Two blades a year are wanted for the port rotor of a tidal turbine model, 1,000 mm across. The starboard rotor turns the other way and has its own.

The scaled outline is fixed. At 79, 130, 230, 350, 450 and 500 mm from the rotor's axis, the chord is 85, 131, 123, 91, 67 and 56 mm.

The blade begins at 79 mm on a flat 44 mm root flange. There a 5 mm dowel stands out 8 mm on the pitch axis, and two M5 screws reach 12 mm into the blade, 17 mm to each side along the chord. They pass through curved slots in the flange, which let the blade be trimmed by 10 degrees each way.

It works in fresh water at 0.67 m/s and about 67 rpm, with 70 N of thrust centred near 350 mm. It must keep its angle under load, and it gets knocked in handling.

Keeping its angle calls for stiffness. Printed nylon would bend some forty times as far as aluminium, so I mill both faces from 6061-T6.

Thrust bends the root by 70 N x 271 mm = 19 N m. The section there is 22.4 mm thick, which also leaves metal round the two M5 threads, tapped 15 mm deep. From there it thins steadily to 6.4 mm at the tip. The trailing edge is left 1.2 mm thick, so it survives handling and can be milled cleanly.

The tip moves at 3.5 m/s but the root at only 0.55, so the water meets the root much more steeply. The blade twists 13 degrees in all, more than half of it inside 230 mm. Camber starts from nothing at the root.

A reamed 5.03 mm hole, 10 mm deep, centres the blade on the dowel and lets it turn there for trimming.

The model, in FreeCAD:

```python
"""Port blade."""

import math
import FreeCAD as App
import Part
from FreeCAD import Vector

PORT = 1
DOWEL_IN = 9
ROTOR_D = 1000
HUB_HALF = 78
ROOT_SCREW_X = 17
ROOT_PIN_D = 5
BLADE_ROOT = HUB_HALF + 1
BLADE_ROWS = (  # radius, leading edge, trailing edge, thickness, camber, twist
    (BLADE_ROOT, 42, -43, 22, 0, 10), (130, 50, -81, 19.5, 2.2, 7), (230, 49, -74, 15, 3, 2.5),
    (350, 41, -50, 10.5, 2.5, -1), (450, 32, -35, 7.3, 1.8, -2.4), (ROTOR_D / 2, 28, -28, 6, 1.5, -3))
TRAILING_EDGE = 1.2
PITCH = {3: 0.5, 4: 0.7, 5: 0.8, 6: 1, 8: 1.25, 10: 1, 12: 1.5, 16: 1.5}
TAP_DRILL = {3: 2.5, 4: 3.3, 5: 4.2, 6: 5, 8: 6.8, 10: 9, 12: 10.5, 16: 14.5}
DRILL_POINT = 0.3  # 118 degrees, times the drill


def tapped(at, size, thread):
    """A blind hole, tapped so deep; it runs down the z of its place."""
    return hole_shape(at, TAP_DRILL[size], thread + 2 * PITCH[size], size, thread)


def reamed(at, size, depth):
    d = round(size - 0.2, 1) if size < 13 else size - 0.5
    return hole_shape(at, d, depth + 1, size, depth + 1)


def hole_shape(at, d, depth, wall_d, wall_depth):
    r = d / 2
    point = DRILL_POINT * d
    wall = Part.makeCylinder(wall_d / 2, wall_depth, Vector(0, 0, -wall_depth))
    core = Part.makeCylinder(r, depth, Vector(0, 0, -depth))
    tip = Part.makeCone(0, r, point, Vector(0, 0, -depth - point))
    shape = wall.multiFuse([core, tip]).removeSplitter()
    shape.Placement = at
    return shape


def root_places(face, x):
    return [face * App.Placement(Vector(way * x, 0, 0), App.Rotation()) for way in (-1, 1)]


def aerofoil(leading, trailing, thickness, camber):
    """A NACA four-digit section with a blunt trailing edge, from that edge over the back and round."""
    points = []
    for step in range(-10, 11):
        x = 1 - math.cos(math.radians(9 * step))
        half = 5 * thickness * (0.2969 * math.sqrt(x) - 0.126 * x - 0.3516 * x**2 + 0.2843 * x**3 - 0.1036 * x**4) + x * TRAILING_EDGE / 2
        points.append((leading + (trailing - leading) * x, 4 * camber * x * (1 - x) - math.copysign(half, step)))
    return points


def blade_root(hand):
    """The middle of the blade's root face, with x along its chord."""
    turn = App.Rotation(Vector(0, 1, 0), hand * BLADE_ROWS[0][-1]) * App.Rotation(Vector(1, 0, 0), 90)
    return App.Placement(Vector(0, BLADE_ROOT, 0), turn)


def blade_holes(hand):
    root = blade_root(hand)
    return [reamed(root, ROOT_PIN_D + 0.03, DOWEL_IN)] + [tapped(at, 5, 15) for at in root_places(root, ROOT_SCREW_X)]


def make_port_blade():
    sections = []
    for radius, *section, twist in BLADE_ROWS:
        c, s = math.cos(math.radians(twist)), math.sin(math.radians(twist))
        points = [Vector(x * c + z * s, radius, z * c - x * s) for x, z in aerofoil(*section)]
        curve = Part.BSplineCurve()
        curve.interpolate(Points=points, Parameters=[float(i) for i in range(len(points))])
        sections.append(Part.Wire([curve.toShape(), Part.LineSegment(points[-1], points[0]).toShape()]))
    blade = Part.makeLoft(sections, True, False, False, 8)
    for hole in blade_holes(PORT):
        blade = blade.cut(hole)
    return blade


result = make_port_blade()
Part.show(result)
```
